A robot's column turns more than a full circle, so its end stop has to travel along before it holds. Datum: the base axis and the floor of a curved pocket in the fixed base.

- Pocket: mean radius 240 mm, 84.5 mm wide, 16.3 mm deep, round ends centred at ±83.5°.
- A fixed guide, 10 mm thick, covers it and has a 69 mm wide slot on the same radius.
- Needed travel: 59° each way.
- Two buffers on the column, 70 mm across, centred at radius 240 mm and 70 mm above the floor; their faces lie 44° either side of the column's stop lug. Contact is due at ±187°.
- Crash force: 30 MPa on a buffer's face, 115 kN.
- The column turns above 106 mm and inside radius 206 mm.
- 1,000 a year.

Contact at 187° sets the block's half angle: 180 + 59 - 44 - 187 = 8°. A slider 84 mm wide and 16 mm thick runs in the pocket. Its arc spans 24° each way and its round ends fit those of the pocket, so the crash force presses on 84 x 16 mm, at 86 MPa. The guide's slot leaves about 7 mm of slider under each lip, which keeps it from tipping out.

The block is 64 mm wide with radial ends and stands 98 mm high, below the column. At its root the force bends a section of 64 x 67 mm: 115,000 x 54 / 47,900 = 130 MPa. Tempered 42CrMo4 takes that. Casting block and slider in one avoids a joint at this root, which has a 2 mm radius; all faces are then milled.

The part in CadQuery (millimetres):

```python
"""Trailing stop."""

import math
import cadquery as cq


def polar(r, angle):
    return r * math.cos(math.radians(angle)), r * math.sin(math.radians(angle))


STOP_R = 240
SLIDER_SPAN = 24
SLIDER_W = 84
SLIDER_T = 16
BLOCK_W, BLOCK_SPAN, BLOCK_H, BLOCK_ROOT = 64, 8, 98, 2  # of one piece with its slider; its ends are radial


def stop_track(span, width):
    """A slot round the base axis, span degrees each way."""
    inner, outer = STOP_R - width / 2, STOP_R + width / 2
    return (
        cq.Workplane("XY")
        .moveTo(*polar(inner, -span))
        .threePointArc((inner, 0), polar(inner, span))
        .tangentArcPoint(polar(outer, span), relative=False)
        .threePointArc((outer, 0), polar(outer, -span))
        .tangentArcPoint(polar(inner, -span), relative=False)
        .close()
    )


def stop_block():
    inner, outer = STOP_R - BLOCK_W / 2, STOP_R + BLOCK_W / 2
    return (
        cq.Workplane("XY")
        .moveTo(*polar(inner, -BLOCK_SPAN))
        .threePointArc((inner, 0), polar(inner, BLOCK_SPAN))
        .lineTo(*polar(outer, BLOCK_SPAN))
        .threePointArc((outer, 0), polar(outer, -BLOCK_SPAN))
        .close()
        .extrude(BLOCK_H)
        .edges("|Z")
        .fillet(3)
    )


# the edges where the block stands on the slider
root = cq.selectors.BoxSelector(
    (STOP_R - SLIDER_W / 2, -SLIDER_W / 2, SLIDER_T - 1),
    (STOP_R + SLIDER_W / 2, SLIDER_W / 2, SLIDER_T + 1),
    boundingbox=True,
)

result = (
    stop_track(SLIDER_SPAN, SLIDER_W)
    .extrude(SLIDER_T)
    .union(stop_block())
    .edges(root)
    .fillet(BLOCK_ROOT)
)
```
